Under the load deck of a mobile robot is a shallow bay for its computer and controllers. This part is the bay's floor. Datum: the middle of the robot, x across, y along.

- Outer covers leave a space 596 × 996 mm inside. Two opposite corners, at −x −y and +x +y, are rounded to about 58 mm; the others are square.
- It hangs from M4 threads at x ±291, y ±104 and at x ±149, y ±491, screwed from below.
- Four posts, 32 mm thick, pass through at x ±149, y ±270 and must not touch.
- Cables rise at x −210, y 0 through a grommet for a 32 mm hole in 2 mm sheet.
- M4 screws from below hold two drawers at x ±100, y ±470, and a controller at x −180, y 325 and 415.
- Equipment weighs about 5 kg in all.
- Scanner heads end 3 mm below its underside, near the rounded corners. The lower body's top cover lies 37 mm below it.
- 30 a year.

The scanners leave only 3 mm under the rounded corners, so I do without folds or ribs: the tray is one flat laser-cut sheet. I choose 5052, 2 mm thick, which also suits the grommet. At 594.4 × 994.4 mm it keeps 0.8 mm from the covers.

All screw holes are 5 mm for M4, so the tray still goes on when the frame's threads are slightly off. The post holes are 36 mm, which leaves 2 mm round each post.

Five kilograms is little for strength, but a thin sheet held only at its edge will sag. The middle has free air below it. The rounded corners are where 3 mm counts, so the sag there has to be measured with the equipment on board. Edges are broken on a router, since leads lie across the tray, and the sheet is powder coated.

The part in FreeCAD (millimetres):

```python
"""Deck tray."""

import FreeCAD as App
import Part
from FreeCAD import Vector

LENGTH, WIDTH, CORNER = 1000, 600, 60  # the two scanner corners are round
SKIN = 2
SEAM = 0.8
COVER_HOLE = 5
TAB_INSET = 7
RAIL_X, CROSS_Y, POST_Y = 149, 104, 270
TAB_X, TAB_Y = WIDTH / 2 - SKIN, LENGTH / 2 - SKIN
POST_D = 32
RISER_AT = (-210, 0)
GROMMET_HOLE = 32
SAFETY_AT, SAFETY_SCREWS = (-180, 370), 90
DRAWER_SCREWS = (200, 470)
CORNERS = ((-1, -1), (1, -1), (-1, 1), (1, 1))  # rear left, rear right, front left, front right


def grid(dx, dy, z=0):
    return [Vector(x * dx / 2, y * dy / 2, z) for x, y in CORNERS]


DECK_TABS = grid(2 * (TAB_X - TAB_INSET), 2 * CROSS_Y) + grid(2 * RAIL_X, 2 * (TAB_Y - TAB_INSET))
POSTS = grid(2 * RAIL_X, 2 * POST_Y)
DRAWER_FIXINGS = grid(DRAWER_SCREWS[0], 2 * DRAWER_SCREWS[1])
SAFETY_FIXINGS = [Vector(SAFETY_AT[0], SAFETY_AT[1] + y * SAFETY_SCREWS / 2, 0) for y in (-1, 1)]


def body_outline(inset):
    """Plan of the body, that far inside its skin."""
    x, y = WIDTH / 2 - inset, LENGTH / 2 - inset
    scanner = CORNER - inset
    plain = max(2 * SKIN - inset, SKIN)
    arcs = []
    for sx, sy, radius, start in ((1, 1, scanner, 0), (-1, 1, plain, 90), (-1, -1, scanner, 180), (1, -1, plain, 270)):
        centre = Vector(sx * (x - radius), sy * (y - radius), 0)
        arcs.append(Part.makeCircle(radius, centre, Vector(0, 0, 1), start, start + 90))
    edges = []
    for arc, following in zip(arcs, arcs[1:] + arcs[:1]):
        edges += [arc, Part.makeLine(arc.Vertexes[-1].Point, following.Vertexes[0].Point)]
    return Part.Face(Part.Wire(edges))


def make_deck_tray():
    tray = body_outline(SKIN + SEAM).extrude(Vector(0, 0, SKIN))
    holes = []
    for places, d in ((DECK_TABS + DRAWER_FIXINGS + SAFETY_FIXINGS, COVER_HOLE), (POSTS, POST_D + 4), ([Vector(*RISER_AT, 0)], GROMMET_HOLE)):
        for place in places:
            holes.append(Part.makeCylinder(d / 2, SKIN + 2, place - Vector(0, 0, 1)))
    return tray.cut(holes)


result = make_deck_tray()
Part.show(result)
```
